A compression spring pushes down on the nose of a robot's suspension arm from a fixed steel bridge. Design the piece inside it that centres the spring's upper end and stops the arm when it rises too far.

Take the bridge's underside as datum, measuring down. The bridge is 3 mm sheet with a 5.5 mm hole on the spring's axis, open from above. The spring has 2 mm wire, is 25 mm outside and 30 mm long as fitted. An 18 mm rubber buffer lies on the arm inside the spring, its face at 25 mm. It should meet the stop after rising between 4 and 5 mm. The arm tilts by up to 4.3° as it rises, so the lower coils shift sideways by up to 3.5 mm.

If the drive wheel drops into a hole, the stop can take 1 kN in compression. The place is damp at times. We build 400 a year.

All the surfaces are round about one axis, so this is a turned part in free-cutting steel, zinc plated against damp.

The spring's bore is 25 - 4 = 21 mm. A 20 mm head, 4 mm deep with a 1 mm lead, centres its top coils with 0.5 mm of play all round. Below that the rod narrows to 12 mm, which leaves 4.5 mm to the coils at rest, more than their 3.5 mm shift.

At 20.3 mm long, its tip stands 4.7 mm above the rubber, inside the range asked for.

An M5 thread enters from the head, 11 mm deep. An M5 × 12 screw through the 3 mm bridge uses 9 mm of it. The rod around that thread is the weakest section: 1,000 N over 93 mm² is 11 MPa.

The part in FreeCAD (millimetres):

```python
"""Spring rod. Hangs from the bridge: its head centres the spring, its tip meets the buffer."""

import FreeCAD as App
import Part
from FreeCAD import Vector

ROD_D = 12
ROD_HEAD = 20
ROD_SPIGOT = 4
ROD_L = 20.3
ROD_THREAD = 11


def tapped(d, depth):
    """A blind thread, drilled three pitches deeper, with the drill's point."""
    pitch = {3: 0.5, 5: 0.8, 8: 1.25}[d]
    core, deep = round(d - pitch + 0.01, 1) / 2, depth + 3 * pitch
    thread = Part.makeCylinder(d / 2, depth)
    drill = Part.makeCylinder(core, deep - depth, Vector(0, 0, depth))
    point = Part.makeCone(core, 0, 0.6 * core, Vector(0, 0, deep))
    return thread.multiFuse([drill, point])


head = Part.makeCylinder(ROD_HEAD / 2, ROD_SPIGOT - 1)
bevel = Part.makeCone(ROD_HEAD / 2, ROD_HEAD / 2 - 1, 1, Vector(0, 0, ROD_SPIGOT - 1))
rod = Part.makeCylinder(ROD_D / 2, ROD_L - ROD_SPIGOT, Vector(0, 0, ROD_SPIGOT))
guide = head.multiFuse([bevel, rod]).removeSplitter()
guide = guide.cut(tapped(5, ROD_THREAD))

result = guide
Part.show(result)
```
